This is the housing for a vacuum coater's controls. It stands beside the worktop, and its top slopes down toward the operator by about 6°. Datum: the middle of its footprint, at the level of its supports.

- Supports: M5 threads at 429 mm either way along the desk and 65 mm either way across, with screws put in from above.
- Worktop: 48 mm high over the supports, with ends at ±450 mm and its edge 133 mm from the desk's centre line. The desk's low end should be level with it and the ends should line up.
- Control panel: a tray 808 x 218 mm, 10 mm deep, let into the slope with its rim flush. With its units it weighs 12 kg. It lies on three straps, 255 mm long, welded across the inside.
- A transformer under the panel hangs 125 mm down, into the cabinet below, near the low end.
- Earth: the transformer is on 230 V, so a strap with an M6 ring bonds the desk to the cabinet's frame.

Indoors, wiped clean. 30 a year.

A wedge that is open below suits this job, because near the low end the transformer reaches deeper than the desk is high. At 30 a year a pressing tool would not pay, so it is one laser-cut blank of 1.5 mm steel, folded and powder-coated.

It is 900 mm long and 258 mm wide, which leaves 4 mm to the worktop. The height falls from 141 to 48 mm, level with the worktop: 93 in 900 is 5.9°.

The opening is 809 x 219 mm, so the panel has 0.5 mm all round. About 20 mm of top remains along each side and 48 mm at each end. The long sides fold down as cheeks, 255 mm apart inside, and the straps that carry the panel are welded between them. An M6 stud for the earth strap is welded inside the cheek next to the worktop, 170 mm from the middle toward the high end and 23 mm above the supports. It is a separate piece, not in the program, and is masked while the desk is coated, as the powder would insulate it.

Only the ends have lips at the bottom, turned 32 mm inward, each with two 5.5 mm holes. Their screws are reached through the panel's opening before the panel goes in.

CAD program (CadQuery, mm):

```python
"""Desk."""

import math
import cadquery as cq

BOTH = (-1, 1)
SHEET, CORNER_GAP = 1.5, 0.4
TOP_T = 48
TOP_X = 450
LEDGE_X = 429
DESK_W, DESK_RISE, DESK_LIP = 258, 93, 32
DESK_SLOPE = math.degrees(math.atan2(DESK_RISE, 2 * TOP_X))
DESK_SCREWS = [(i * LEDGE_X, j * 65) for i in BOTH for j in BOTH]
PANEL_L = 808
PANEL_W = 218
CLEAR = {3: 3.4, 4: 4.5, 5: 5.5, 6: 6.6, 8: 9, 10: 11, 12: 13}

# the desk's top face, from the middle of its underside
SLOPE = cq.Location((0, 0, TOP_T + DESK_RISE / 2), (0, 1, 0), DESK_SLOPE)

half, t = DESK_W / 2, SHEET
wedge = [(TOP_X, 0), (TOP_X, TOP_T), (-TOP_X, TOP_T + DESK_RISE), (-TOP_X, 0)]

# sheet bent round the ends and the top, with a lip under each end
part = (
    cq.Workplane("XZ")
    .polyline(wedge).close()
    .extrude(half - 2 * t, both=True)
    .edges("|Y").fillet(2 * t)
    .faces("<Y or >Y").shell(-t)
    .cut(cq.Workplane("XY").box(2 * (TOP_X - DESK_LIP), DESK_W, 2 * t))
)

# top sheet with its long edges bent down
cover_l, cover_h = 2 * (TOP_X - 2), 10
inside = (
    cq.Workplane("XY", origin=(0, 0, -cover_h))
    .box(cover_l, DESK_W - 2 * t, cover_h - t, centered=(True, True, False))
    .edges("|X and >Z").fillet(t)
)
cover = (
    cq.Workplane("XY", origin=(0, 0, -cover_h))
    .box(cover_l, DESK_W, cover_h, centered=(True, True, False))
    .edges("|X and >Z").fillet(2 * t)
    .cut(inside)
)
part = part.union(cq.Workplane(obj=cover.val().moved(SLOPE)))

for x, z in wedge[1:3]:  # the ends run on to close the corners
    end = cq.Workplane("XY", origin=(x - math.copysign(t / 2, x), 0, 2 * t)).box(
        t, DESK_W - 2 * t - 2 * CORNER_GAP, z - 4.4 * t, centered=(True, True, False)
    )
    part = part.union(end)

cheek = [(x, z - 2.1 * t * bool(z)) for x, z in wedge]
for y in (half, t - half):
    part = part.union(cq.Workplane("XZ", origin=(0, y, 0)).polyline(cheek).close().extrude(t))

# opening for the panel
part = part.cut(cq.Workplane(cq.Plane(SLOPE)).box(PANEL_L + 1, PANEL_W + 1, 4 * t))

# screw holes in the lips
part = part.cut(cq.Workplane("XY").pushPoints(DESK_SCREWS).circle(CLEAR[5] / 2).extrude(t))

result = part
```
